Please design the bracket that holds a drive motor at the edge of a small robot car's base plate. The motor's shaft carries the wheel.

Datum: the base plate's underside at its side edge. Four fixed M3 threads in the plate open downward, 7.5 and 28 mm inboard of the edge and 14 mm to either side of the axle line. The shaft runs square to the edge, 16 mm above the datum. The gearbox's face stands 1.5 mm outside the edge, with the motor inboard of it. The gearbox is 36.8 mm across and its centre lies 7 mm above the shaft. Its face has a 12 mm boss round the shaft and six M3 threads on a 31 mm circle about the gearbox's centre, the first level with that centre.

The wheel's middle plane is 23 mm outside the gearbox's face. A rough landing puts 41 N upward there. The fixed threads must set the toe, with no adjusting at assembly. Indoor use; 4,000 a year, left and right.

The motor needs a vertical face outside the plate and a foot that reaches the threads under it. One L of 2 mm mild steel does both, laser-cut, bent once and painted. It is symmetrical about the axle line, so the same piece serves left and right.

The foot is 33 mm long and 39 mm wide. Its 3.2 mm holes leave M3 screws only 0.2 mm of play, so the fixed threads hold the toe to about 0.3° either way. The web ends in a 19.5 mm radius round the gearbox's centre, just outside the gearbox. A 12.5 mm hole locates the boss, and six 3.4 mm holes take the motor's screws.

The landing load acts 22 mm from the web's middle, so it gives 41 × 22 = 900 N mm. Across the boss hole 26.5 mm of width is left, with a section modulus of 17.7 mm³. The stress is 51 MPa, far below mild steel's yield. The inside bend radius of 1.5 mm puts the web's inner face exactly where the gearbox must sit.

The part in CadQuery (millimetres):

```python
"""Motor bracket.

x points outward from the base plate's side edge, y runs along the edge from the axle line, z up.
z = 0 is the foot's underside, so the brief's datum, the plate's underside at its edge, lies at x = 0, z = 2.
"""

import math
import cadquery as cq

TYRE_D = 66
AXLE_Z = TYRE_D / 2
M3_CLOSE = 3.2
M3_CLEAR = 3.4
PLATE_T = 2
BASE_TOP = 19
BASE_Z = BASE_TOP - PLATE_T
BASE_HALF = 53.5
SHAFT_OFFSET = 7
MOTOR_PCD = 31
BOSS_D = 12
MOTOR_HOLES = [(MOTOR_PCD / 2 * math.cos(math.radians(a)), SHAFT_OFFSET + MOTOR_PCD / 2 * math.sin(math.radians(a))) for a in range(0, 360, 60)]
BEND_R = 1.5
BRACKET_W = 39
BRACKET_FOOT = 33
BRACKET_BOLTS = [(x, y) for y in (25.5, 46) for x in (-14, 14)]

outer_r = BEND_R + PLATE_T
s = math.sqrt(0.5)


def motor_bracket_foot():
    """Foot with the bend at its outer edge."""
    holes = (
        cq.Workplane("XY")
        .pushPoints([(y - BASE_HALF, x) for x, y in BRACKET_BOLTS])
        .circle(M3_CLOSE / 2)  # close, so that the screws in the base's fixed nuts set the toe
        .extrude(PLATE_T)
    )
    return (
        cq.Workplane("XZ")
        .moveTo(-BRACKET_FOOT, 0)
        .lineTo(0, 0)
        .threePointArc((outer_r * s, outer_r * (1 - s)), (outer_r, outer_r))
        .lineTo(PLATE_T, outer_r) if False else
        cq.Workplane("XZ")
        .moveTo(-BRACKET_FOOT, 0)
        .lineTo(0, 0)
        .threePointArc((outer_r * s, outer_r * (1 - s)), (outer_r, outer_r))
        .lineTo(outer_r - PLATE_T, outer_r)
        .threePointArc((BEND_R * s, outer_r - BEND_R * s), (0, PLATE_T))
        .lineTo(-BRACKET_FOOT, PLATE_T)
        .close()
        .extrude(BRACKET_W / 2, both=True)
        .edges("|Z and <X")
        .fillet(3)
        .cut(holes)
    )


def motor_bracket_web():
    """Upright web, drawn on its outer face with local x up."""
    shaft = AXLE_Z - BASE_Z - BEND_R
    top = shaft + SHAFT_OFFSET
    plane = cq.Plane(origin=(outer_r, 0, outer_r), xDir=(0, 0, 1), normal=(-1, 0, 0))
    return (
        cq.Workplane(plane)
        .moveTo(0, -BRACKET_W / 2)
        .lineTo(top, -BRACKET_W / 2)
        .threePointArc((top + BRACKET_W / 2, 0), (top, BRACKET_W / 2))
        .lineTo(0, BRACKET_W / 2)
        .close()
        .moveTo(shaft, 0)
        .circle(BOSS_D / 2 + 0.25)  # pilots the 37 mm gearbox by its boss
        .pushPoints([(shaft + up, across) for across, up in MOTOR_HOLES])
        .circle(M3_CLEAR / 2)
        .extrude(PLATE_T)
    )


result = motor_bracket_foot().union(motor_bracket_web())
```
